A toy rider's helmet closes from left and right and has an eye slit at the front, which wants a see-through blue filling that can't fall out. Take the upright axis of the round chin and the slit's lower edge as the datum. The slit begins 2.5 mm ahead of the axis, where it is 2.6 mm high, and narrows to 0.85 mm high at 8 mm ahead. Its edges draw in toward the helmet's middle, by 0.1 mm each where the halves meet, and behind it the helmet is open. Below it the chin is a shell, 4.5 mm in radius inside and about 5.5 mm outside, with free room behind it down to 1.9 mm. It bears no load beyond a child's finger. One per toy, 40,000 a year.

The helmet closes round this piece, so it can be trapped and needs no peg or glue. The visible part follows the chin at a radius of 5.4 mm, just inside the outer surface, and fills the slit with about 0.18 mm to spare above it at the sides, and 0.12 mm in the middle. For this the slit's outline is drawn in by 0.22 mm. Drawn in by 0.12 mm, it would leave only 0.02 mm in the middle; moulding scatter can use that up, and the visor then holds the two halves apart.

A finger could still push or pull it, so a lip of 4.4 mm radius drops 1.2 mm behind the chin's wall. It keeps the visor from coming out forward, and the step above it rests on the slit's edge. Nothing on the visor itself holds it against a push, though: its front rests on less than 1 mm of the chin's edge, and once pushed back further than that it can drop into the helmet. The helmet's designer is therefore asked for a rib in each half behind the visor's back, 1 mm thick and as high as the slit, with its front face 2.6 mm ahead of the axis, and reaching from the side wall to 3.7 mm from the middle. The visor's back is drawn to suit: it lies 2.72 mm ahead of the axis and reaches 4.7 mm to each side, so it meets each rib over a width of 1 mm, after going back by 0.12 mm. It must not go much further, because the brow covers its top edge by only 0.2 mm, and past that it could slip up behind the brow. Until both halves have their ribs, a finger can still push the visor into the helmet.

The material is clear blue polycarbonate, which stands a poke without cracking. The piece is solid, less than 3 mm from front to back. The mould parts just above the lip, and the gate sits on the flat back, where nobody sees it.

CAD program (build123d, mm):

```python
"""Visor. Drawn about the chin's axis, Z up from the slit's lower edge; its lip hooks behind the chin."""

import math
from build123d import *

WALL = 1.2
DRAFT = math.tan(math.radians(1))
CHIN_X = -3.0
CHIN_R = 5.7
EYE = [(-11, -2.7), (-5.5, -2.7), (-5.5, -0.1), (-11, -1.85)]
VISOR_LIP = 0.1


def grown(outline, by):
    """A polygon with every side moved outward."""
    corners = [Vector(p) for p in outline]
    sense = math.copysign(1, sum(a.cross(b).Z for a, b in zip(corners, corners[1:] + corners[:1])))
    out = [(b - a).normalized().cross(Vector(0, 0, sense)) for a, b in zip(corners, corners[1:] + corners[:1])]
    return [tuple(p + (a + b) * by / (1 + a.dot(b)))[:2] for p, a, b in zip(corners, out[-1:] + out[:-1], out)]


def turned(at, profile, mode=Mode.ADD):
    """A round feature about an axis along Z; the profile is (radius, level)."""
    section = Face(Wire.make_polygon([(at[0] + r, at[1], level) for r, level in profile]))
    revolve(section, Axis((*at, 0), (0, 0, 1)), mode=mode)


def boss(at, d, tip, root, mode=Mode.ADD, draft=DRAFT):
    """A drafted cylinder, d across at level tip and wider at level root."""
    turned(at, [(0, tip), (d / 2, tip), (d / 2 + abs(root - tip) * draft, root), (0, root)], mode)


with BuildPart() as visor:
    boss((0, 0), 2 * CHIN_R - 0.6, 3, VISOR_LIP)
    boss((0, 0), 2 * (CHIN_R - WALL) - 0.2, -1.2, VISOR_LIP)
    with BuildSketch(Plane.XZ):
        slit = grown([(x - CHIN_X, y - EYE[0][1]) for x, y in EYE], -0.22)  # the slit's own draft takes 0.1 of this in the middle
        Polygon((slit[0][0], -2), (slit[1][0], -2), slit[2], slit[3], align=None)
    extrude(amount=8, both=True, mode=Mode.INTERSECT)

result = visor.part
```
